A rover's knee turns on two ball bearings between the cheeks of its thigh, and this part is their axle. Along the knee axis, from the shin's middle, one cheek reaches from -15.5 to -23 mm and has a 5 mm bore; the other reaches from 16.3 to 23 and has a 7 mm bore. Between them, from -15.5 to 15.9, lie the two inner rings and a sleeve, 5 mm in bore and 7 outside. This stack must be clamped against the first cheek without drawing the second one in. Each bearing passes on up to 1 kN when the knee is driven onto its stop, in dry sand; six a year.

An ordinary bolt would pull both cheeks together and bend them, as the stack stands 0.4 mm short of the second one. This pin's head is small enough to go through that cheek: 6.98 mm in the 7 mm bore. It presses on the inner ring itself, and a lock nut outside the first cheek draws the stack tight. The second cheek is only guided by the head.

The shank is 4.98 mm, a sliding fit in the rings, and stands 8 mm out of the first cheek for the nut. Its last 11 mm are threaded M5, run-out included: the thread must start 3 mm inside the cheek, or the nut would jam on its end before it clamps the stack. The head is 10.1 mm long, so 3 mm stands clear, with two flats 6 mm apart for a spanner.

It is turned from 303 stainless, which cuts cleanly and needs no coating. At 1 kN the shank bears 51 MPa in shear, and about 200 MPa in bending if the clamped rings gave no support, so the nut must be kept tight.

The part in CadQuery (millimetres):

```python
"""Knee pin. Its head passes through one cheek, and clamps the inner rings and the sleeve against the other.
It lies along z, head toward +z; z = 0 is the head's underside, 15.9 from the shin's middle."""

import cadquery as cq

PLATE = 3
SLIP = 0.02  # taken off a shaft that slides into a bore, or added to the bore where the shaft is bought
CHEEK_OUT = 23
SHIN_GAP = 22
SHIN_X = SHIN_GAP / 2 + PLATE
KNEE_BORE, KNEE_RING, KNEE_LIP, KNEE_PROUD = 5, 7, 1, 0.5  # size F695, with an extended inner ring
KNEE_FLOAT = 0.4
KNEE_STACK = (-SHIN_X - KNEE_LIP - KNEE_PROUD, SHIN_X + KNEE_LIP + KNEE_PROUD + KNEE_FLOAT)
SIDES = (-1, 1)

PIN_FLATS = 3
PIN = (KNEE_BORE - SLIP, KNEE_STACK[1] + CHEEK_OUT + 8, KNEE_RING - SLIP, CHEEK_OUT - KNEE_STACK[1] + PIN_FLATS, 6)  # shank, its length, head, its height, across its flats

d, length, head, high, flats = PIN
pin = (
    cq.Workplane("XZ")
    .polyline([(0, high), (head / 2 - 0.3, high), (head / 2, high - 0.3), (head / 2, 0), (d / 2, 0), (d / 2, 0.6 - length), (d / 2 - 0.6, -length), (0, -length)])
    .close()
    .revolve(360, (0, 0, 0), (0, 1, 0))
)
flat_cuts = (
    cq.Workplane("XY", origin=(0, 0, high - PIN_FLATS))
    .pushPoints([(0, s * (flats + head) / 2) for s in SIDES])
    .rect(2 * head, head)
    .extrude(PIN_FLATS)
)

result = pin.cut(flat_cuts)
```
